Please draw the terminal box for a 30 kW, 460 V motor that stands in the rain. It bolts to the side of the motor. Zero is the middle of the motor's 110 mm square pad, X toward the pump.

- Pad: its middle is 203 mm above the ground that the motor's feet stand on; four 5/16-18 holes on an 84 mm square; leads come out at X 22; an earth screw at X -10, 20 mm below. A gasket there closes to 1.6 mm. Round the pad, cooling fins reach to 2 mm below its face and need their air.
- Terminal board: 132 x 40 x 12 mm, two 5/16 in screws 110 mm apart, studs 34 mm high from its underside; the leads pass below it.
- Cable: 28 mm, from the fan's side, through an M50 gland with 14 mm of thread, which stands 40 mm out of the box. Its earth core needs a 5/16-18 screw.
- Lid: 234 mm square, centred at X -40, four 5/16-18 screws on a 192 mm square.

Installers like to choose where the cable enters. 500 a year.

Installers pull hard on a 28 mm cable, and the foundry is ours, so the box is sand cast in grey iron with 6 mm walls, then faced, drilled and tapped. It is 212 mm square and 80 mm deep.

Only a neck touches the motor. The rest of the floor stands 6 mm further out, which with the gasket leaves almost 10 mm of air over the fins. The floor's window is 84 mm across, so leads and earth screw stay inside it at each quarter turn of the box, and the square bolt pattern allows all four. Turned down, though, the gland ends 199 mm below the pad's middle, only 4 mm above the ground, so that way serves only where the cable comes straight up out of the ground beside the motor.

Two posts carry the terminal board 28 mm above the floor, so the leads pass under it; a third takes the earth screw. The cavity's corners have a 46 mm radius, which leaves enough iron for the lid's threads without separate bosses. At the cable's side a 68 mm wide boss is faced flat and is about 20 mm thick, more than the gland's thread needs.

The model, in CadQuery:

```python
"""Terminal box."""

from math import radians, tan
import cadquery as cq

TAPER = 1.5
DRAFT = tan(radians(TAPER))
DRILL_POINT = 140
BLEND = 3
UNC_5_16 = dict(d=7.938, pitch=1.411, drill=6.6, clear=9, flats=12.7, head=5.2, washer=(8.2, 14.8, 2))
M50 = dict(d=50, pitch=1.5, drill=48.5, flats=55)
BOX_HOLE = (UNC_5_16, 21, 24)
BOX_SIDE = 212
BOX_H = 80
BOX_RIM = 234
BOX_RIM_T = 7
BOX_T = 6
BOX_CORNER = 46
LID_PITCH = 192
BOX_INSIDE, RIM_CORNER = BOX_SIDE - 2 * BOX_T, 18
NECK_AT = 40
NECK_SIDE = 110
NECK_PITCH = 84
WINDOW_D = 84
BOARD_AT = 68
BOARD_PITCH = 110
BOARD_SEAT = 40
EARTH_AT, POST_HOLE = (30, -72), (UNC_5_16, 26, 29)
ENTRY = (-119, 0, 46)
ENTRY_W = 68
BOARD_POSTS = [(BOARD_PITCH / 2, BOARD_AT), (-BOARD_PITCH / 2, BOARD_AT)]


def square(pitch, x=0):
    return [(x + i * pitch / 2, j * pitch / 2) for i, j in ((1, 1), (-1, 1), (-1, -1), (1, -1))]


def block(length, width, corner, height, taper=TAPER):
    """A drafted block with round corners, on z = 0."""
    profile = cq.Sketch().rect(length, width).vertices().fillet(corner)
    return cq.Workplane("XY").placeSketch(profile).extrude(height, taper=taper)


def tapped(thread, tap_depth, drill_depth):
    """The room of a tapped hole, from z = 0 down."""
    major, minor = thread["d"] / 2, thread["drill"] / 2
    tip = drill_depth + minor / tan(radians(DRILL_POINT / 2))
    return (
        cq.Workplane("XZ")
        .polyline([(0, 0), (major, 0), (major, -tap_depth), (minor, -tap_depth), (minor, -drill_depth), (0, -tip)])
        .close()
        .revolve(360, (0, 0, 0), (0, 1, 0))
    )


def box_body():
    """Z = 0 is the face that bears on the motor; Z points out and Y up. X = 0 is the lid's middle, so the pad's middle, the brief's zero, is at X 40."""
    # modelled rim down, then turned over
    entry = (
        cq.Workplane("XY", origin=(ENTRY[0] + 12, 0, 0))
        .rect(32, ENTRY_W)
        .extrude(BOX_H - 2 * BOX_T, taper=TAPER)
    )
    body = block(BOX_SIDE, BOX_SIDE, 10, BOX_H - BOX_T).union(entry)
    # where the entry pad meets the wall
    body = body.edges(cq.selectors.BoxSelector((-107, -35, 1), (-103, 35, 69))).fillet(BLEND)

    neck = block(NECK_SIDE + 4, NECK_SIDE + 4, 12, BOX_H).translate((NECK_AT, 0, 0))
    body = body.union(block(BOX_RIM, BOX_RIM, RIM_CORNER, BOX_RIM_T)).union(neck)
    under_rim = cq.selectors.BoxSelector((-115, -108, BOX_RIM_T - 1), (115, 108, BOX_RIM_T + 1))
    rim_to_entry = cq.selectors.BoxSelector((-118, -35, 2), (-115, 35, 5))
    neck_root = cq.selectors.BoxSelector((-20, -60, BOX_H - BOX_T - 1), (100, 60, BOX_H - BOX_T + 1))
    body = body.edges(under_rim + rim_to_entry + neck_root).fillet(BLEND)

    inside = block(BOX_INSIDE, BOX_INSIDE, BOX_CORNER, BOX_H - 2 * BOX_T).faces(">Z").edges().fillet(BLEND)
    body = body.cut(inside).rotate((0, 0, 0), (1, 0, 0), 180).translate((0, 0, BOX_H))

    # posts, from the floor up
    floor = 2 * BOX_T
    height = BOARD_SEAT - floor
    posts = (
        cq.Workplane("XY", origin=(0, 0, floor))
        .pushPoints(BOARD_POSTS + [EARTH_AT])
        .circle(20 / 2 + DRAFT * height)
        .extrude(height, taper=TAPER)
    )
    body = body.union(posts)
    return body.edges(cq.selectors.BoxSelector((-60, -75, floor - 0.1), (60, 75, floor + 0.1))).fillet(BLEND)


box = box_body()
box = box.cut(
    cq.Workplane("XY").pushPoints(square(NECK_PITCH, NECK_AT)).circle(UNC_5_16["clear"] / 2).extrude(BOX_H)
)
# over the leads and the frame's earth screw, at each quarter turn of the box
box = box.cut(cq.Workplane("XY").center(NECK_AT, 0).circle(WINDOW_D / 2).extrude(BOX_H))
for x, y in square(LID_PITCH):
    box = box.cut(tapped(*BOX_HOLE).translate((x, y, BOX_H)))
for x, y in BOARD_POSTS + [EARTH_AT]:
    box = box.cut(tapped(*POST_HOLE).translate((x, y, BOARD_SEAT)))
box = box.cut(cq.Workplane("YZ", origin=ENTRY).rect(BOX_H, BOX_H).extrude(-BOX_T))
box = box.cut(cq.Workplane("YZ", origin=ENTRY).circle(M50["d"] / 2).extrude(4 * BOX_T))

result = box
```
